Under the body of a spraying drone is an open hexagonal well, 132 mm across flats, that has to be shut against spray and hosing by a piece which also carries the power distribution board. Taking the well's centre and the body's underside as datum, the body offers M3 threads at (±43, ±74.5) and a 2 mm foam seal goes round the well; the board is a hexagon 122 mm across flats with screw holes at (±30, ±52), and its underside lies 14 mm below the datum. Two 8 mm battery leads leave straight down at (±16, 12) through M16 cable glands, and three 4 mm leads through M12 glands at (-24, -17), (0, -27) and (24, -17), whose threads are 7 mm long with 5 mm nuts; people will tug on all of them, and 2,000 covers are needed a year.

A flat lid would leave no depth for the glands' nuts, so this is a pan, moulded in PA6-GF30. Its floor is 2 mm thick and its underside lies 26 mm below the body. That leaves 10 mm under the board: 5 mm for the nuts and 5 mm for leads and solder.

The walls are 2 mm thick with 2 degrees of draft, and stand more than 4 mm clear of the board's edge. Four posts, 7.4 mm across, carry the board on M3 inserts. They rise from the floor, so board and leads can be fitted on the bench and go up as one unit.

Round the pan runs a 2.5 mm flange with a lobe at each screw. A pad 1.3 mm high on each lobe stops against the body, so the 2 mm foam is always squeezed by a third, however hard the screws are tightened. The gland holes have 0.3 mm of play, and the glands' own rings seal them.

CAD program (CadQuery, mm):

```python
"""Well cover. Hangs under the well and carries the distribution board; z = 0 is the body's underside, on which four pads stop."""

import math
import cadquery as cq

BODY_H = 28
WELL = 66
LEG_SECTORS = (60, 120, 240, 300)
COVER_SCREW_R = 86
COVER_DEPTH, COVER_FLOOR, COVER_FLANGE = 26, 2, 2.5
WELL_SEAL_GAP = 1.3
MAIN_GLANDS, MAIN_GLAND = [(-16, 12), (16, 12)], (16, 19, 23)  # thread, flats, height
TAIL_GLANDS, TAIL_GLAND = [(-24, -17), (0, -27), (24, -17)], (12, 15, 21)  # for radar, flow meter and pump
GLAND_PLAY = 0.3
BOARD_Z = -42
BOARD_SCREWS = [(sx * 30, sy * 52) for sx in (-1, 1) for sy in (-1, 1)]


def polar(r, angle):
    a = math.radians(angle)
    return r * math.cos(a), r * math.sin(a)


def hexagon(half, radius):
    points = [polar(half / math.cos(math.pi / 6), 60 * k) for k in range(6)]
    return cq.Sketch().polygon(points + points[:1]).vertices().fillet(radius)


def downward(z):
    """A sketch plane that looks down; its y is the piece's -y."""
    return cq.Plane(origin=(0, 0, z), xDir=(1, 0, 0), normal=(0, 0, -1))


def bosses(spots, z, length, d, draft=1):
    return cq.Workplane("XY", origin=(0, 0, z)).pushPoints(spots).circle(d / 2).extrude(length, taper=draft)


def holes(spots, z, length, d):
    return cq.Workplane("XY", origin=(0, 0, z)).pushPoints(spots).circle(d / 2).extrude(length)


COVER_SCREWS = [polar(COVER_SCREW_R, a) for a in LEG_SECTORS]  # under the body's M3 threads

face = downward(-WELL_SEAL_GAP)
cover = cq.Workplane(face).placeSketch(hexagon(WELL + 5, 8)).extrude(COVER_FLANGE)
for angle in LEG_SECTORS:
    cover = cover.union(
        cq.Workplane(face)
        .pushPoints([polar(0.95 * COVER_SCREW_R, angle)])
        .slot2D(21, 12, angle)
        .extrude(COVER_FLANGE)
    )
cover = cover.union(bosses(COVER_SCREWS, -WELL_SEAL_GAP, WELL_SEAL_GAP, 8.6, 3))
cover = cover.union(
    cq.Workplane(face).placeSketch(hexagon(WELL + 2, 8)).extrude(COVER_DEPTH - WELL_SEAL_GAP, taper=2)
)
cover = cover.cut(
    cq.Workplane(face).placeSketch(hexagon(WELL, 6)).extrude(COVER_DEPTH - WELL_SEAL_GAP - COVER_FLOOR, taper=2)
)
cover = cover.union(
    bosses(BOARD_SCREWS, COVER_FLOOR - COVER_DEPTH, BOARD_Z + BODY_H + COVER_DEPTH - COVER_FLOOR, 7.4)
)
cover = (
    cover.cut(holes(BOARD_SCREWS, BOARD_Z + BODY_H, -9.5, 4))
    .cut(holes(COVER_SCREWS, 0, -(WELL_SEAL_GAP + COVER_FLANGE), 3.4))
    .cut(holes(MAIN_GLANDS, -COVER_DEPTH, COVER_FLOOR, MAIN_GLAND[0] + GLAND_PLAY))
    .cut(holes(TAIL_GLANDS, -COVER_DEPTH, COVER_FLOOR, TAIL_GLAND[0] + GLAND_PLAY))
)

result = cover
```
